One axle drives both wheels at one end of a pallet shuttle; we build 200 a year. All places are from mid-length, right positive.

- Bearings 6206 (30 x 62 x 16): inner faces at ±444 mm, in housings bored 46 mm from ±432.
- Spacers from ±460 to ±469, then wheel hubs to ±495: bore 28, keyway 8. An end washer and M8 screw clamp each hub.
- Chain sprocket: bore 35, keyway 10, hub from 257.4 to 285.4. It waits in the frame while the axle comes in from the left.
- A guard tube, 51 mm inside, from -326 to 248.

The wheels' load acts at ±473 mm: 4.3 kN each when even, 6.6 kN at worst. Peak torque is 95 N m at the sprocket, shared by the wheels; the chain then pulls the axle with 2.75 kN at 261 mm, toward the motor and 48° above level. The bearings' rings may tilt 8 arcminutes under even load. Expect dust and a few drips.

Stiffness rather than strength sets the diameter. The wheel overhangs its bearing by 21 mm, so 6.6 kN bends the 30 mm journal with 139 N m, or 52 MPa. At peak torque the chain bends the sprocket's 35 mm seat harder, with 414 N m, or 98 MPa: about a third of C45's yield. A shaft of 35 mm throughout would be strong enough, but under 4.3 kN a wheel its ends would tilt about 9 arcminutes. A 45 mm body over most of the length brings the worse end to about 6, and clears the guard tube by 3 mm. In steady running the chain's upward pull eases that tilt; a stop at peak torque takes the right-hand end past 8, to about 11, for a second. That misses the limit, and the axle can't be thicker there, since the sprocket's 35 mm bore must pass over it. The bearings must change to 6206 with C3 clearance, which lets their rings tilt further, and their maker must confirm 11 arcminutes for such stops.

To the right of 257.4 mm the axle is 35 mm, so the sprocket slides over that end and stops on the shoulder. On the left it drops to 35 mm at 428 mm, ahead of the housing's bore.

C45 bar is turned, its three keyways are milled in line, and the journals are ground. At peak torque the sprocket's key bears about 120 MPa. The tips end 1 mm inside the hubs, so the washers clamp the wheels, not the axle.

CAD program (FreeCAD, mm):

```python
"""Drive axle."""

import math
import FreeCAD as App
import Part
from FreeCAD import Vector

BODY_X = 440  # outer faces of the frame's side plates, which carry the housings
WHEEL_W = 60
WHEEL_X = 443
AXLE_D, SEAT_D, JOURNAL_D, WHEEL_BORE = 45, 35, 30, 28  # the sprocket sits on SEAT_D
AXLE_NECK_X = 428  # beyond it the axles are turned down to pass the housings
HUB_IN = 26
HUB_OUT = 8
HUB_X = (WHEEL_X + HUB_IN, WHEEL_X + WHEEL_W - HUB_OUT)
BEARING_Z = 4
FIT = 0.04  # off a shaft that slips into its bore
TIGHT = 0.012  # on a journal, ground to k6
TRAVEL_CHAIN_X = 261
KEYS = {22: (6, 6, 3.5), 25: (8, 7, 4), 28: (8, 7, 4), 32: (10, 8, 5), 35: (10, 8, 5)}  # DIN 6885: width, height, depth in the shaft
WHEEL_KEY = 20
AXLE_KEY = 25
AXLE_HUB = (-3.6, 24.4)  # the axle sprocket's hub, from its teeth
AXLE_KEY_X = TRAVEL_CHAIN_X + 10.5
PITCH = {3: 0.5, 4: 0.7, 5: 0.8, 6: 1, 8: 1.25, 10: 1.5, 12: 1.75}
TAP_DRILL = {3: 2.5, 4: 3.3, 5: 4.2, 6: 5, 8: 6.8, 10: 8.5}
BLOCK_THREAD = 19


def drill_depth(screw, depth):
    return depth + 3 * PITCH[screw]


def blind_threads(shape, screw, depth, places):
    """Tapped holes that end in the drill's point."""
    core, deep = TAP_DRILL[screw] / 2, drill_depth(screw, depth)
    for mouth, inward in places:
        shape = shape.cut(Part.makeCylinder(screw / 2, depth, mouth, inward))
        shape = shape.cut(Part.makeCylinder(core, deep, mouth, inward))
        point = Part.makeCone(core, 0, core / math.tan(math.radians(59)), mouth + inward * deep, inward)
        shape = shape.cut(point)
    return shape


def turned(outline):
    """Revolves (diameter, z) corners about Z."""
    corners = [Vector(d / 2, 0, z) for d, z in outline]
    section = Part.Face(Part.makePolygon(corners + corners[:1]))
    return section.revolve(Vector(0, 0, 0), Vector(0, 0, 1), 360)


def key_floor(shaft, z=0):
    """Where a key lies in the +y side of a shaft along Z."""
    return Vector(0, shaft / 2 - KEYS[shaft][2], z)


def keyseat(shape, shaft, length, z):
    floor = key_floor(shaft, z)
    r = KEYS[shaft][0] / 2
    h = length / 2 - r
    a, b = floor + Vector(r, 0, -h), floor + Vector(r, 0, h)
    c, d = floor + Vector(-r, 0, h), floor + Vector(-r, 0, -h)
    seat = Part.Wire([
        Part.LineSegment(a, b).toShape(),
        Part.Arc(b, floor + Vector(0, 0, h + r), c).toShape(),
        Part.LineSegment(c, d).toShape(),
        Part.Arc(d, floor + Vector(0, 0, -h - r), a).toShape(),
    ])
    return shape.cut(Part.Face(seat).extrude(Vector(0, shaft, 0)))


def shaft_end(tip, d, *steps):
    """(diameter, z) corners of a shaft's end, from its tip in to its body; steps lists the place of each shoulder and the diameter behind it."""
    corners = [(d - 2, tip), (d, tip - 1)]
    for z, behind in steps:
        corners += [(corners[-1][0], z), (behind - 1, z), (behind, z - 0.5)]
    return corners


AXLE_TIP = (HUB_X[1] - 1, WHEEL_BORE - FIT, (HUB_X[0] - 1, JOURNAL_D + TIGHT), (BODY_X + BEARING_Z, SEAT_D - FIT))
AXLE_END = shaft_end(*AXLE_TIP, (AXLE_NECK_X, AXLE_D))
AXLE_SPROCKET_END = shaft_end(*AXLE_TIP, (TRAVEL_CHAIN_X + AXLE_HUB[0], AXLE_D))
WHEEL_KEY_X = sum(HUB_X) / 2 - 1


def shaft_outline(left, right):
    return [(0, -left[0][1]), *[(d, -z) for d, z in left], *right[::-1], (0, right[0][1])]


def axle(right):
    tip = right[0][1]
    shaft = turned(shaft_outline(AXLE_END, right))
    for s in (-1, 1):
        shaft = keyseat(shaft, WHEEL_BORE, WHEEL_KEY, s * WHEEL_KEY_X)
    return blind_threads(shaft, 8, BLOCK_THREAD, [
        (Vector(0, 0, tip), Vector(0, 0, -1)),
        (Vector(0, 0, -tip), Vector(0, 0, 1)),
    ])


plain = axle(AXLE_SPROCKET_END)
shaft = keyseat(plain, SEAT_D, AXLE_KEY, AXLE_KEY_X)

result = shaft.removeSplitter()
Part.show(result)
```
